The robot's lift works by a rotating ball nut on the tool shaft. Your part holds that nut above two belt pulleys and ties it to the forearm casting.

Datum: shaft axis, and the tops of the casting's posts as height zero; x points to the nose. The posts offer M5 threads at (48, 40), (48, −40), (−57, 33) and (−51, −52), and 5 mm dowels at (54, ±28). The nut's bearing has a 66 mm body and hangs from an 86 mm flange, whose underside must lie at height 18. Six M5 screws on a 75 mm circle fix it from above. The upper pulley turns 6 mm below the post tops.

The lift pushes or pulls with up to 400 N. A runaway at the bottom of the stroke hits the nut downward with about 13 kN. The nut must stay in line with a second one below. 800 a year.

Seat and post tops are 18 mm apart, so the simplest bridge is one flat plate of that thickness. It is milled from 6061 plate, which gives two parallel faces and one accurate bore without a casting pattern.

The outline wraps the six fixing points with 7.5 mm radii. That keeps at least 11 mm of metal beside the 66 mm bore. The bore has a 0.5 mm lead-in, so the bearing enters straight.

The 13 kN blow presses the plate onto its posts and does not load the screws. They mainly see the lift's upward reaction, 400 / 4 = 100 N each. Their heads sink 8 mm deep, which leaves 10 mm of grip.

Two reamed 5.05 mm holes drop over the dowels and bring the nut back into line with the lower one after service. The six M5 threads for the flange go right through the plate.

It is tumbled and anodised.

The model, in build123d:

```python
"""Nut bridge. Carries the ball nut over the two pulleys. Here z = 0 is the flange's seat, 18 mm above the post tops"""

import math
from collections import namedtuple
from build123d import *

def both(half):
    """A list of places with its mirror image across X, anticlockwise."""
    return [*half, *((x, -y, *rest) for x, y, *rest in reversed(half) if y)]


def wraps(circles, grow=0):
    """For a band that runs round the circles in turn: where it meets, passes and leaves each."""
    normals = []
    for (x0, y0, r0), (x1, y1, r1) in zip(circles, [*circles[1:], circles[0]]):
        normals.append(math.atan2(y1 - y0, x1 - x0) - math.acos((r0 - r1) / math.hypot(x1 - x0, y1 - y0)))
    arcs = []
    for (x, y, r), start, end in zip(circles, [normals[-1], *normals], normals):
        sweep = (end - start) % math.tau if r > 0 else -((start - end) % math.tau)
        arcs.append([(x + (r + grow) * math.cos(a), y + (r + grow) * math.sin(a)) for a in (start, start + sweep / 2, end)])
    return arcs


def plan(circles, z=0, grow=0):
    """The face inside that band, at height z."""
    arcs = [[(*p, z) for p in arc] for arc in wraps(circles, grow)]
    edges = []
    for arc, following in zip(arcs, [*arcs[1:], arcs[0]]):
        edges += [Edge.make_three_point_arc(*arc), Edge.make_line(arc[2], following[0])]
    return Face(Wire(edges))


def section(points):
    """Half a section (radius, z), ready to be revolved about Z."""
    return Face(Wire.make_polygon([(r, 0, z) for r, z in points]))


def polar(r, degrees, x=0, y=0):
    return x + r * math.cos(math.radians(degrees)), y + r * math.sin(math.radians(degrees))


def bolt_circle(d, count, first=0, x=0, y=0):
    return [polar(d / 2, first + 360 * k / count, x, y) for k in range(count)]


WAYS = {"+X": (1, 0, 0), "-X": (-1, 0, 0), "+Y": (0, 1, 0), "-Y": (0, -1, 0), "+Z": (0, 0, 1), "-Z": (0, 0, -1)}
PITCH = {3: 0.5, 4: 0.7, 5: 0.8, 6: 1, 8: 1.25, 10: 1.5}
CLEAR = {3: 3.4, 4: 4.5, 5: 5.5, 6: 6.6, 8: 9, 10: 11}
DRILL_POINT = 140
Holes = namedtuple("Holes", "mouths out d depth through thread reamed seat sunk", defaults=(True, None, False, None, 0))


def holes(places, out, level, d, depth, **more):
    """Plain holes in the face at that level; places are on the other two axes."""
    k = "XYZ".index(out[1])
    return Holes([(*p[:k], level, *p[k:]) for p in places], out, d, depth, **more)


def tapped(places, out, level, size, depth, through=False, pitch=None, **more):
    pitch = pitch or PITCH[size]
    return holes(places, out, level, size - pitch, depth if through else depth + 3 * pitch, through=through, thread=(size, pitch, depth), **more)


def seats(group, grip=0):
    """Where the screws of a group of holes bear: grip above the mouths."""
    way = Vector(WAYS[group.out])
    return [Plane(Vector(mouth) + way * grip, z_dir=way).location for mouth in group.mouths]


def bores(*groups):
    """What drills, taps and counterbores take away."""
    cuts = []
    for g in groups:
        r, top = g.d / 2, g.seat[2] if g.seat else 0.5
        steps = [(g.seat[0] / 2, g.seat[1])] if g.seat else []
        steps += [(g.thread[0] / 2, g.thread[2])] if g.thread else []
        steps += [] if g.thread and g.through else [(r, g.depth)]
        points = [(0, top)]
        if g.sunk:
            points, top = [*points, (g.sunk / 2, top), (g.sunk / 2, 0)], r - g.sunk / 2
        for radius, depth in steps:
            points, top = [*points, (radius, top), (radius, -depth)], -depth
        tip = 0 if g.through else r / math.tan(math.radians(DRILL_POINT / 2))
        cut = Solid.revolve(section([*points, (0, top - tip)]), 360, Axis.Z)
        cuts += [place * cut for place in seats(g)]
    return cuts


NUT_BODY = 66
NUT_CIRCLE = 75
BRIDGE_UNDER, BRIDGE_TOP = 446, 464
DOWEL = (5, 16)
BRIDGE_PLACES, BRIDGE_DOWELS = [(48, 40), (-57, 33), (-51, -52), (48, -40)], both([(54, 28)])  # about the shaft
POST_R = 7.5
BRIDGE_THICK, BRIDGE_SEAT = BRIDGE_TOP - BRIDGE_UNDER, 8
BRIDGE_PLAN = [(*p, POST_R) for p in (BRIDGE_DOWELS[0], *BRIDGE_PLACES, BRIDGE_DOWELS[1])]
BRIDGE_HOLES = holes(BRIDGE_PLACES, "+Z", 0, CLEAR[5], BRIDGE_THICK, seat=(10, BRIDGE_SEAT, 0.5))
BRIDGE_PIN_HOLES = holes(BRIDGE_DOWELS, "+Z", 0, DOWEL[0] + 0.05, BRIDGE_THICK, reamed=True)
BALL_NUT_TAPS = tapped(bolt_circle(NUT_CIRCLE, 6), "+Z", 0, 5, BRIDGE_THICK, True)

with BuildPart() as bridge:
    extrude(plan(BRIDGE_PLAN), -BRIDGE_THICK)
    CounterSinkHole(NUT_BODY / 2, NUT_BODY / 2 + 0.5, counter_sink_angle=90)
    add(bores(BRIDGE_HOLES, BRIDGE_PIN_HOLES, BALL_NUT_TAPS), mode=Mode.SUBTRACT)

result = bridge.part
```
